This cradle holds a video camera and turns it from straight ahead to straight down in a drone's nose. The camera body is 20 x 20 mm and reaches from 4 mm ahead of the tilt axis to 10 behind it, and its lens, 14 mm across, to 15 mm ahead; two M2 threads in its back are 14 mm apart, and its cable leaves between them. A servo on the left drives the cradle through a horn with a 7 mm hub and a single arm, 4 mm wide and 7 long from the axis to the centre of its round tip, that ends 13.3 mm from the camera's centre line. On the right it runs on a 3 mm pin. The supports stand 17.3 mm to each side, and a clear pane passes 18 mm from the axis. Stall torque is 0.18 N m. Yearly need: 20, dark enough not to reflect in the pane.

The horn's shape is the key to this part. A pocket that matches it, 3.7 mm deep with 0.15 mm of room, carries the torque by form, so the M2 screw on the axis only keeps the horn in place. At stall the arm presses with about 0.18 N m / 7 mm = 26 N, which the 6.8 mm cheek takes easily.

I print it in PA12, since the keyed pocket and the holes across both cheeks come out in one piece, and paint it black. It is a U, 34 mm wide, which leaves 0.3 mm to each support. The camera sits against a 2 mm back with two screw holes and a 5 mm hole for its cable.

The right cheek takes the pin, bonded 4.5 mm deep. The front edges are chamfered by 4 mm. The cradle's farthest corners, at its back, swing at 15.6 mm and the lens at 16.6 mm, both inside the pane.

The part in CadQuery (millimetres):

```python
"""Camera cradle."""

import cadquery as cq

BOND = 0.15  # free room round the horn; glue, on the diameter, round the pin
PLAY = 0.3  # between the cheek and the servo
CLEAR = {2: 2.4, 3: 3.4, 4: 4.5, 5: 5.5}  # clearance holes
CAMERA_SIDE = 20
CAMERA_SCREWS = 14
CRADLE_T = 2
CRADLE_CHEEK = 7
SERVO_UP = 6.8
SERVO_COLLAR = 4
SPLINE_H = 3
HORN_D, HORN_W, HORN_L, HORN_T = 7, 4, 7, 1  # its single horn, cut short
HORN_SEAT = 12.3
PIN_D = 3
PIN_DEPTH = 4.5
SPLINE_TOP = SERVO_UP + SERVO_COLLAR + SPLINE_H
SERVO_X = CAMERA_SIDE / 2 + CRADLE_CHEEK + PLAY + SERVO_COLLAR + SERVO_UP

CRADLE_X = CAMERA_SIDE / 2 + CRADLE_CHEEK

half = CAMERA_SIDE / 2
cradle = (
    cq.Workplane("XY", origin=(0, -6, 0))
    .box(2 * CRADLE_X, 6 + half + CRADLE_T, CAMERA_SIDE, centered=(True, False, True))
    .faces("<Y")
    .edges("|X")
    .chamfer(4)
)
cradle = cradle.cut(cq.Workplane("XY").box(2 * (half + 0.2), 2 * half, 2 * CAMERA_SIDE))

# keyed on the servo's horn
horn_plane = cq.Workplane("YZ", origin=(SERVO_X - SPLINE_TOP - HORN_T, 0, 0))
horn_width = HORN_W + 2 * BOND
horn = (
    horn_plane.circle(HORN_D / 2 + BOND)
    .extrude(CRADLE_CHEEK)
    .union(
        horn_plane.center(HORN_L / 2, 0)
        .slot2D(HORN_L + horn_width, horn_width)
        .extrude(CRADLE_CHEEK)
    )
)
cradle = cradle.cut(horn)

cheek_end = cq.Workplane("YZ", origin=(-CRADLE_X, 0, 0))
cradle = (
    cradle.cut(cq.Workplane("YZ").circle(4.4 / 2).extrude(HORN_SEAT))
    .cut(cheek_end.circle(CLEAR[2] / 2).extrude(2 * CRADLE_X))
    .cut(cheek_end.circle((PIN_D + BOND) / 2).extrude(PIN_DEPTH))
)

cradle = cradle.cut(cq.Workplane("XZ").circle(5 / 2).extrude(-20)).cut(
    cq.Workplane("XZ")
    .pushPoints([(CAMERA_SCREWS / 2, 0), (-CAMERA_SCREWS / 2, 0)])
    .circle(CLEAR[2] / 2)
    .extrude(-20)
)

result = cradle
```
